At each end of an energy chain, twelve air tubes and cables must be held so that the moving chain cannot pull them through, yet the tubes must stay open. They lie side by side on the floor of a steel bracket, 74 mm wide inside, with 25 mm of floor along the lines. From the centre line, five lines of 6 mm lie at 7, 13, 19, 25 and 31 mm on one side; on the other, one of 6 mm lies at 7 and six of 4 mm at 12 to 32, every 4 mm. Two M4 screws on the centre line, 10 mm apart along the lines, enter the floor. A year's need is 12.

I hold all twelve lines under one bar of aluminium 6061, 73 wide to drop into the bracket and 20 long. It is light and mills easily.

The lines touch each other, so they need no groove each. Wide steps do: 5.7 deep over the 6 mm lines and 3.7 over the 4 mm ones. Each line is squeezed by 0.3 mm, and can never be squeezed by more, because the 8 mm web in the middle comes down solid on the floor and the 2.5 mm walls at the ends can go no lower. However hard the screws are pulled, the tubes stay open.

The web holds the two 4.5 screw holes. At 11 high, the bar keeps 5.3 mm above the deepest step.

The bar must be stiff to hold the outer lines, for the screws press only on the middle. A 6 mm polyurethane tube with a 1 mm wall, squeezed by 0.3 mm over 20 mm, pushes back with about 20 N. Five such lines put 100 N on an arm 30 mm long. In acetal, which is softer on the tubes, that would be enough to lift its end by 0.5 mm. They would push less as it lifts, so it would settle about 0.24 mm up, and the outermost line would keep only 0.1 mm of its squeeze, a third of its grip. Aluminium is 25 times as stiff: the same shape lifts by 0.02 mm. Its edges across the lines are rounded by 0.5 mm, to spare the tubes.

The model, in FreeCAD:

```python
"""Hose clamp."""

import FreeCAD as App
import Part
from FreeCAD import Vector

CLEARANCE = {4: 4.5, 5: 5.5, 6: 6.6, 8: 9}
EDGE_BREAK = 0.5
REAR_LANES, FRONT_LANES = (7, 13, 19, 25, 31), (-7, -12, -16, -20, -24, -28, -32)
CLAMP_T, CLAMP_W, CLAMP_H, CLAMP_WEB, CLAMP_HOLES, CLAMP_SQUEEZE = 20, 73, 11, 8, 10, 0.3
AIR_LARGE = 6
AIR_SMALL = 4
TRUNK = 6


def pair(pitch, middle=0):
    return middle - pitch / 2, middle + pitch / 2


def block(xs, ys, zs):
    return Part.makeBox(*(abs(b - a) for a, b in (xs, ys, zs)), Vector(min(xs), min(ys), min(zs)))


CLAMP_GROOVES = [(ys, d - CLAMP_SQUEEZE) for ys, d in (((CLAMP_WEB / 2, REAR_LANES[-1] + AIR_LARGE / 2), AIR_LARGE), ((-CLAMP_WEB / 2 - TRUNK, -CLAMP_WEB / 2), TRUNK),
                                                      ((FRONT_LANES[-1] - AIR_SMALL / 2, -CLAMP_WEB / 2), AIR_SMALL))]


def make_hose_clamp():
    """Screwed down solid on the chain's end bracket, it squeezes each line a little. Of aluminium, for the screws hold only its middle."""
    clamp = block(pair(CLAMP_T), pair(CLAMP_W), (0, CLAMP_H))
    for ys, depth in CLAMP_GROOVES:
        clamp = clamp.cut(block(pair(CLAMP_T), ys, (0, depth)))
    clamp = clamp.removeSplitter()
    steps = [e for e in clamp.Edges
             if e.BoundBox.YLength > 1 and 1 < e.CenterOfMass.z < CLAMP_H - 1]
    clamp = clamp.makeFillet(EDGE_BREAK, steps)  # where the steps press on the lines
    for x in pair(CLAMP_HOLES):
        clamp = clamp.cut(Part.makeCylinder(CLEARANCE[4] / 2, CLAMP_H, Vector(x, 0, 0)))
    return clamp


result = make_hose_clamp()
Part.show(result)
```
